A bomb disposal robot's gripper rolls without end. Design the rotating member that carries it. Positions run along the roll axis from the wrist axis.

- Drive: servo shaft, hexagon 9.92 mm across flats, from 74.5 to 88.5.
- Slip ring: rotor bore 20 mm, from 76 to 94. It runs in its own bearings and must only be taken round, by a notch at 13 mm radius. Its leads pass forward at 13 mm radius, opposite.
- Bearings: two 6808 (40 × 52 × 7 mm), at 104 and 140; inner shoulder 44 mm. A nut, M40 × 1, tightens them from the rear, through a 29 mm spacer between their inner rings.
- Gripper: flat face at 218, 60 × 42 mm, four M4 threads at ±24 and ±10 mm.
- Jaw motor: 32 mm across, reaches back from 218 to 126, with slack cable behind it.
- Loads: 14 Nm in roll, 45 Nm of bending at the front bearing.
- 40 a year.

The jaw motor has to lie inside the bearings, so the spindle becomes a hollow neck with a solid stub behind. I turn it from 7075; the mill cuts its flange and a broach the hexagon.

The neck is 40 mm outside and 35 mm inside. Its modulus is 2600 mm³, so 45 Nm gives 17 MPa. The bore runs back to 101, which leaves 25 mm behind the motor for the coiled cable.

A collar of 43.5 mm stops the front bearing on its inner ring alone. The thread for the nut lies behind the rear bearing, with a relief between thread and seat.

The stub is 19.6 mm across, 0.4 mm under the rotor's bore, so that it never loads the slip ring. A 3 mm pin in the neck's floor takes the rotor round, and a 4.5 mm hole opposite passes the leads. The hexagon socket is 10 mm across flats and 14 mm deep, with 4 mm of wall at its corners.

The flange is 6 mm thick, and its screws go in from behind.

CAD program (OpenSCAD, mm):

```openscad
// Roll spindle. The neck that holds the jaw servo and runs in the bearings, with a thread M40 x 1 for its lock nut.

$fn = 96;

DRIVE_AT = 9;
ROLL_DRIVE = [10, 14];  // across flats, length
ROLL_WALL = 66;
ROLL_BEARINGS = [104, 140];
SLIP_RING_BORE = 20;
NECK_FROM = 97;
NECK_FLOOR = 4;
NECK_TO = 218;
NECK_D = 40;
NECK_BORE = 35;
GRIPPER_SCREWS = [for (x = [-24, 24], y = [-10, 10]) [x, y]];
GRIPPER_FLANGE = [60, 42];
FLANGE_THICKNESS = 6;
FLANGE_CORNER_R = 8;
ROTOR_LEAD_R = 13;
LEAD_HOLE = 4.5;
ROTOR_FLOAT = 0.4;
ROTOR_PIN = [0, -13];
CLEARANCE = 4.5;  // M4
PRESS = 0.03;
JOURNAL = 0.01;
eps = 0.01;

start = ROLL_WALL + DRIVE_AT;
first = ROLL_BEARINGS[0];
second = ROLL_BEARINGS[1];

// Round through holes in a plate that lies on z.
module holes(z, spots, d, thickness) {
    for (spot = spots)
        translate([spot[0], spot[1], z - eps])
            cylinder(d = d, h = thickness + 2 * eps);
}

module hexagon(flats, length) {
    cylinder(r = flats / 2 / cos(30), h = length, $fn = 6);
}

// A blind broached hexagon for a servo's shaft; its pilot hole goes deeper, for the chips.
module drive_socket(z, flats, length) {
    translate([0, 0, z - eps]) {
        cylinder(d = flats + 0.2, h = length + 3 + eps);
        hexagon(flats, length + eps);
    }
}

module flange() {
    translate([0, 0, NECK_TO - FLANGE_THICKNESS])
        linear_extrude(FLANGE_THICKNESS)
            difference() {
                offset(r = FLANGE_CORNER_R)
                    square([for (s = GRIPPER_FLANGE) s - 2 * FLANGE_CORNER_R], center = true);
                circle(r = 19);
            }
}

module neck() {
    stub = (SLIP_RING_BORE - ROTOR_FLOAT) / 2;
    r = (NECK_D + JOURNAL) / 2;
    bore = NECK_BORE / 2;
    edge = 0.7;
    bore_edge = 0.5;

    rotate_extrude()
        polygon([
            [0, start],
            [stub - edge, start], [stub, start + edge],
            [stub, NECK_FROM],
            [r - edge, NECK_FROM], [r, NECK_FROM + edge],
            [r, first - 1], [38.4 / 2, first - 1],
            [38.4 / 2, first + 1], [r, first + 1],
            [r, second + 7], [43.5 / 2, second + 7],
            [43.5 / 2, second + 10], [NECK_D / 2, second + 10],
            [NECK_D / 2, NECK_TO],
            [bore + bore_edge, NECK_TO], [bore, NECK_TO - bore_edge],
            [bore, NECK_FROM + NECK_FLOOR],
            [0, NECK_FROM + NECK_FLOOR]
        ]);
}

difference() {
    union() {
        flange();
        neck();
    }
    drive_socket(start, ROLL_DRIVE[0], ROLL_DRIVE[1]);
    holes(NECK_FROM, [[0, ROTOR_LEAD_R]], LEAD_HOLE, NECK_FLOOR);
    holes(NECK_FROM, [ROTOR_PIN], 3 - PRESS, NECK_FLOOR);
    holes(NECK_TO - FLANGE_THICKNESS, GRIPPER_SCREWS, CLEARANCE, FLANGE_THICKNESS);
}
```
